- Stands on the brake of a robot joint. It holds two encoder readers, a shaft bearing and a circuit board, and takes heat from that board.
- Datum: the brake's foot; the brake is Ø80 and 16 high. Three M4×35 screws go through both, on a 71 circle at 90°, 210° and 330°.
- Motor encoder: a Ø48 ring up to 20.5. Its 3 mm reader faces it across 0.5 mm, centred at 225°. The reader's lead, 2 mm thick, has its plug on.
- Output encoder: a Ø48 ring starting at 32.5, reader beneath it at 105°, same gap.
- Each reader: two M2 screws on a 55 circle, 40° apart.
- Bearing: 20 × 27 × 4 on the hollow shaft, from 24 up.
- Board: underside at 41, on three M3 pillars 12 high, on a 68 circle at 60°, 180° and 300°. Its hot area is centred at 255°, near radius 36.
- Plugs and leads start at radius 42.7.
- 1500 a year.

The carrier must centre a bearing and conduct heat, so it is aluminium 6061-T6, turned from bar and then milled and drilled.

A web from 24 to 29 mm divides it. The motor reader hangs under the web and the output reader lies on top, which gives both their 0.5 mm gaps. Below is a Ø62 pocket for the motor's ring. A rim reaches 1.5 mm over the brake and centres the part. The outside is Ø84, clear of the plugs.

The bearing sits in the web under a 1 mm lip.

At 255° a boss rises to 39.8 mm, leaving 1.2 mm under the board for a squeezed thermal pad. It spans 58°, which fits between the screw head at 210° and the pillar at 300°.

The motor reader's lead lies in a 4 mm slot through the rim, open toward the brake, so the lead is laid in with its plug on.

The model, in CadQuery:

```python
"""Arm encoder carrier."""

import math
import cadquery as cq

PLAY = 0.01  # added to the radius of the rim's bore, which goes over the brake
PRESS = 0.01  # off the diameter of the bearing's pressed seat
RECESS = 1.5  # pilots the brake in the case and in the carrier
CARRIER_POCKET, CARRIER_WEB = 8, 5
READER_SCREW_SPAN = 40
STANDOFF = 12
POST_ANGLES = (60, 180, 300)
BRAKE_BOLT_ANGLES = (90, 210, 330)
HEAT_BOSS_SPAN = 58
PAD_ROOM = 1.2
READER_SLOT, READER_LEAD_DROP = 4, 2.5  # open toward the brake, so that the motor reader's lead is laid in with its plug on
OUTPUT_READER_ANGLE, MOTOR_READER_ANGLE = 105, 225
MOTOR_LEAD_ANGLE = 255
PITCH = {2: 0.4, 2.5: 0.45, 3: 0.5, 4: 0.7, 5: 0.8, 6: 1, 10: 0.75}
TAP_DRILL = {2: 1.6, 2.5: 2.05, 3: 2.5, 4: 3.3, 5: 4.2, 6: 5, 10: 9.25}
CLEARANCE = {2: 2.4, 2.5: 2.9, 3: 3.4, 4: 4.5, 5: 5.5, 10: 11}
DRILL_POINT = 118


class Bearing:
    def __init__(self, d, D, width):
        self.d, self.D, self.width = d, D, width

    @property
    def split(self):
        return (self.d + 0.32 * (self.D - self.d)) / 2


class Screws:
    def __init__(self, size, circle):
        self.size = size
        self.circle = circle  # radius


class Rear:
    """What stands behind the motor, in radii."""

    def __init__(self, support, brake, brake_height, bolts, pocket, reader_screws, posts):
        self.support = support
        self.brake = brake
        self.brake_height = brake_height
        self.bolts = bolts
        self.pocket = pocket
        self.reader_screws = reader_screws
        self.posts = posts

    carrier = property(lambda r: r.brake + 2)
    web = property(lambda r: r.brake_height + CARRIER_POCKET)
    deck = property(lambda r: r.web + CARRIER_WEB)
    power_board = property(lambda r: r.deck + STANDOFF)
    heat_boss = property(lambda r: r.power_board - PAD_ROOM)


ARM_REAR = Rear(support=Bearing(20, 27, 4), brake=40, brake_height=16, bolts=Screws(4, 35.5),
                pocket=31, reader_screws=27.5, posts=34)


def polar(radius, angle):
    return radius * math.cos(math.radians(angle)), radius * math.sin(math.radians(angle))


def around(radius, angles, z):
    return cq.Workplane("XY", origin=(0, 0, z)).pushPoints([polar(radius, a) for a in angles])


def corners(profile):
    """The points of a half section (r, z); a third number is a chamfer at that corner."""
    out = []
    for before, (r, z, *chamfer), after in zip([profile[-1], *profile], profile, [*profile[1:], profile[0]]):
        for other in (before, after) if chamfer else ():
            share = chamfer[0] / math.dist((r, z), other[:2])
            out.append((r + (other[0] - r) * share, z + (other[1] - z) * share))
        out += [] if chamfer else [(r, z)]
    return out


def turned(profile):
    return cq.Workplane("XZ").polyline(corners(profile)).close().revolve(360, (0, 0, 0), (0, 1, 0))


def point_length(d):
    return d / 2 / math.tan(math.radians(DRILL_POINT / 2))


def drill_depth(size, thread):
    return thread + 3 * PITCH[size]


def tapped_hole(size, thread):
    core, depth = TAP_DRILL[size], drill_depth(size, thread)
    return turned([(0, 1), (size / 2, 1), (size / 2, -thread), (core / 2, -thread), (core / 2, -depth), (0, -depth - point_length(core))])


def carrier_profile(r):
    foot, lip, seat = r.brake_height, r.support.split + 1, r.support.D / 2 - PRESS / 2
    return [(r.brake + PLAY, foot - RECESS, 0.3), (r.carrier, foot - RECESS, 0.3), (r.carrier, r.deck), (lip, r.deck), (lip, r.web + r.support.width),
            (seat, r.web + r.support.width), (seat, r.web, 0.3), (r.pocket, r.web), (r.pocket, foot), (r.brake + PLAY, foot)]


def reader_screw_angles(middle):
    return middle - READER_SCREW_SPAN / 2, middle + READER_SCREW_SPAN / 2


POST_THREAD = 7


def heat_boss(r):
    """Under the motor bridge."""
    start, middle, end = (MOTOR_LEAD_ANGLE + k * HEAT_BOSS_SPAN / 2 for k in (-1, 0, 1))
    return (
        cq.Workplane("XY", origin=(0, 0, r.deck))
        .moveTo(*polar(r.pocket, start))
        .lineTo(*polar(r.carrier, start))
        .threePointArc(polar(r.carrier, middle), polar(r.carrier, end))
        .lineTo(*polar(r.pocket, end))
        .threePointArc(polar(r.pocket, middle), polar(r.pocket, start))
        .close()
        .extrude(r.heat_boss - r.deck)
    )


def make_encoder_carrier(r):
    readers = [*reader_screw_angles(OUTPUT_READER_ANGLE), *reader_screw_angles(MOTOR_READER_ANGLE)]
    brake_bolts = around(r.bolts.circle, BRAKE_BOLT_ANGLES, r.brake_height - 1).circle(CLEARANCE[r.bolts.size] / 2).extrude(r.deck - r.brake_height + 2)
    post_hole = tapped_hole(3, POST_THREAD).val()
    post_holes = around(r.posts, POST_ANGLES, r.deck).eachpoint(lambda loc: post_hole.moved(loc), True)
    reader_holes = around(r.reader_screws, readers, r.web - 1).circle(1).extrude(r.deck - r.web + 2)
    lead_slot = (
        cq.Workplane("XY")
        .box(r.carrier, READER_SLOT, r.web, centered=(False, True, False))
        .translate((r.pocket - 1, 0, READER_SLOT / 2 - READER_LEAD_DROP))
        .rotate((0, 0, 0), (0, 0, 1), MOTOR_READER_ANGLE)
    )
    return (
        turned(carrier_profile(r))
        .union(heat_boss(r))
        .cut(brake_bolts)
        .cut(post_holes)
        .cut(reader_holes)
        .cut(lead_slot)
    )


result = make_encoder_carrier(ARM_REAR)
```
